- Cross pin for the trigger of a sealant gun. Each gun has two alike: one is the pivot, the other pushes a drive plate.
- Datum: the trigger's middle plane. Its two aluminium cheeks have inner faces 11.6 mm apart and outer faces 23.6 mm apart, plus up to 0.24 mm of coating in all. Their holes are 6.0 mm.
- Between the cheeks, centred, the pin carries either a frame boss 10.2 mm wide with a 6.0 mm hole, or the edge of a steel plate 9.6 mm wide.
- Peak load is 3,300 N across the pin, from the middle to both cheeks. The trigger swings 38.5° at each squeeze.
- The pin must stay in without squeezing the cheeks together.
- Rain and dust; 100,000 a year.

Bending settles the steel. Each cheek takes 1,650 N, about 6.25 mm from the centre of its share of the boss. That is 10.3 N m, or 540 MPa in a 5.8 mm pin. Mild steel would bend, so I use 42CrMo4, cold headed, then hardened and tempered to class 10.9 and blackened.

The shank is 24.2 mm long, longer than the coated trigger's 23.84 mm at most. An M4 screw in the tapped end therefore seats on the pin and not on the cheek, and the pin stays free to turn. The tapping is 6.5 mm deep, so it lies almost wholly inside one cheek and leaves the middle solid.

The head is 9.4 mm across, to cover the 6 mm hole, and has a 1.2 mm slot to hold the pin while the screw is tightened.

The part in CadQuery (millimetres):

```python
"""Trigger pin, drawn up from the underside of its head at z = 0; the trigger's middle plane lies at z = 12.1.
A slotted head at one end; the other is tapped for the screw, which seats on the pin's end and not on the trigger"""

import cadquery as cq

TRIGGER_W = 23.6
PIN_HEAD_D = 9.4
PIN_D = 5.8
PIN_L = TRIGGER_W + 0.6
PIN_HEAD_H = 2.5
PIN_SLOT = 1.2
PIN_THREAD = 4
PIN_TAP_L = 6.5

slot = (
    cq.Workplane("XY", origin=(0, 0, -PIN_HEAD_H))
    .box(2 * PIN_HEAD_D, PIN_SLOT, PIN_SLOT, centered=(True, True, False))
)

pin = (
    cq.Workplane("XY")
    .circle(PIN_HEAD_D / 2)
    .extrude(-PIN_HEAD_H)
    .faces("<Z")
    .edges()
    .fillet(1)
    .union(cq.Workplane("XY").circle(PIN_D / 2).extrude(PIN_L))
    .faces(">Z")
    .workplane(origin=(0, 0, PIN_L))
    .hole(PIN_THREAD, PIN_TAP_L)
    .cut(slot)
)

result = pin
```
